Users set a rotary drive by eye to one degree, and this ring is what they read. It fits on a turning 420 steel hub, 99.95 in diameter and 11 long, and turns beside a still flange of 114 that carries an index line and begins 12 mm behind the ring's front edge.

It also backs up the brake. An M4 thumb screw goes through it radially, 5.8 from the front edge, and pushes a pad inward with about 670 N; the ring takes the reaction. The pad has a 7.1 mm head in a 7.2 hole in the hub, and must not escape when the screw is backed off. The ring must come off for service, and nothing may catch a hand. Air, 250 °C bakes; 150 a year.

A closed ring suits the brake: the screw's 670 N becomes tension round the hub and doesn't hang on small fasteners. It is 420 like the hub, so the fit survives the bake, and is turned, tapped and engraved.

At 100 to 114 it is flush with the flange and gives the M4 screw 7 mm of thread. The M4 hole is smaller than the pad's head, so the pad stays captive. At 11.6 wide it stops 0.4 short of the still flange.

One degree on 114 is 0.99 mm, which the eye can split. The 360 ticks are 60 degree vees, 0.15 deep and open to the rear edge beside the index line. They are 3 long at every tenth degree, 2.3 at every fifth and 1.6 at the others. Three M5 threads take 5 mm set screws, which sit 2 mm below the surface; the nearest are 60 degrees from the thumb screw.

Ticks alone can't be read, as the 36 long ones all look alike. So figures from 0 to 350 are engraved in line with the long ticks, 2 mm high and 0.8 from the front edge. There they clear the M5 holes by 0.5, and three figures, 5 wide, fit the 9.9 mm between long ticks. They are made of straight bars, 0.2 wide and 0.1 to 0.15 deep; to a reader behind the ring they stand upright and rise to the right. The 0 is opposite the thumb screw, as the screw's 19 mm knob covers the 180 in line with it and clips the 170 and 190. The knob also covers the ticks for 7 degrees either side; these must be read aslant from behind, through the 2.7 mm gap under the slackened knob.

The model, in build123d:

```python
"""Scale band."""

from math import radians, tan
from build123d import *

OUTSIDE_D = 114
EDGE = 0.3  # broken edges
M4 = 4
M5 = 5
HUB_D = 100
HUB_BORE = 81
BAND_W = 11.6
BAND_SCREWS = 3
TICKS, TICK_DEPTH, TICK_VEE = 360, 0.15, 60  # one a degree
TICK_L = {10: 3, 5: 2.3, 1: 1.6}  # every tenth, every fifth, the others
FIGURE_AT, FIGURE_H, FIGURE_W, FIGURE_PITCH, FIGURE_LINE = 0.8, 2, 1.4, 1.8, 0.2  # at the long ticks
# Straight bars make the figures: each bar's middle, in steps across and up, then the bars of 0 to 9
BARS = {"a": (0, 1), "b": (0.5, 0.5), "c": (0.5, -0.5), "d": (0, -1), "e": (-0.5, -0.5), "f": (-0.5, 0.5), "g": (0, 0)}
FIGURES = "abcdef", "bc", "abdeg", "abcdg", "bcfg", "acdfg", "acdefg", "abc", "abcdefg", "abcdfg"


def section(points):
    """Half section of a turned piece, from (diameter, z) corners."""
    with BuildSketch(Plane.XZ) as half:
        Polygon(*[(d / 2, z) for d, z in points], align=None)
    return half.sketch


def ring(bore, d, z0, z1, mode=Mode.ADD):
    revolve(section([(bore, z0), (d, z0), (d, z1), (bore, z1)]), Axis.Z, mode=mode)


def rims(builder, *diameters):
    """The circular edges of these diameters, from low z to high."""
    circles = builder.edges().filter_by(GeomType.CIRCLE).sort_by(Axis.Z)
    return [e for e in circles if any(abs(2 * e.radius - d) < 0.01 for d in diameters)]


def radial(r, z, angle=0):
    """A place on a radius, with its z axis pointing outward."""
    return Rot(0, 0, angle) * Pos(r, 0, z) * Rot(0, 90, 0)


def cross_holes(d, r0, r1, z, angles):
    """Radial holes between two radii."""
    with Locations([radial((r0 + r1) / 2, z, a) for a in angles]):
        Cylinder(d / 2, r1 - r0, mode=Mode.SUBTRACT)


def spaced(count, offset=0):
    """Even angles round the axis, starting at this part of a pitch."""
    return [(i + offset) * 360 / count for i in range(count)]


def tick_section():
    """The vee of an engraved line, on the x axis."""
    r, side = OUTSIDE_D / 2, 2 * TICK_DEPTH * tan(radians(TICK_VEE / 2))
    return [(r - TICK_DEPTH, 0), (r + TICK_DEPTH, -side), (r + TICK_DEPTH, side)]


def tick_length(angle):
    return next(length for step, length in TICK_L.items() if angle % step == 0)


def figures(number):
    """A number's figures, in a line about the middle of the sketch."""
    text, across, up = str(number), FIGURE_W - FIGURE_LINE, (FIGURE_H - FIGURE_LINE) / 2
    for i, digit in enumerate(text):
        middle = (i - (len(text) - 1) / 2) * FIGURE_PITCH
        for x, y in [BARS[bar] for bar in FIGURES[int(digit)]]:
            with Locations((middle + x * across, y * up)):
                if x:
                    Rectangle(FIGURE_LINE, up + FIGURE_LINE)
                else:
                    Rectangle(across + FIGURE_LINE, FIGURE_LINE)


with BuildPart() as band:
    ring(HUB_D, OUTSIDE_D, 0, BAND_W)
    chamfer(rims(band, HUB_D, OUTSIDE_D), EDGE)
    cross_holes(M4, HUB_BORE / 2, OUTSIDE_D, BAND_W / 2, [0])
    cross_holes(M5, HUB_BORE / 2, OUTSIDE_D, BAND_W / 2, spaced(BAND_SCREWS, 0.5))
    for length in TICK_L.values():
        with BuildSketch(Plane.XY.offset(BAND_W)):
            with Locations([Rot(0, 0, a) for a in spaced(TICKS) if tick_length(a) == length]):
                Polygon(*tick_section(), align=None)
        extrude(amount=-length, mode=Mode.SUBTRACT)
    for angle in range(0, 360, 10):  # the 0 is opposite the thumb screw; heads toward the front edge
        with BuildSketch(radial(OUTSIDE_D / 2 - TICK_DEPTH, FIGURE_AT + FIGURE_H / 2, 180 - angle) * Rot(0, 0, -90)):
            figures(angle)
    extrude(amount=2 * TICK_DEPTH, clean=False, mode=Mode.SUBTRACT)

result = band.part
```
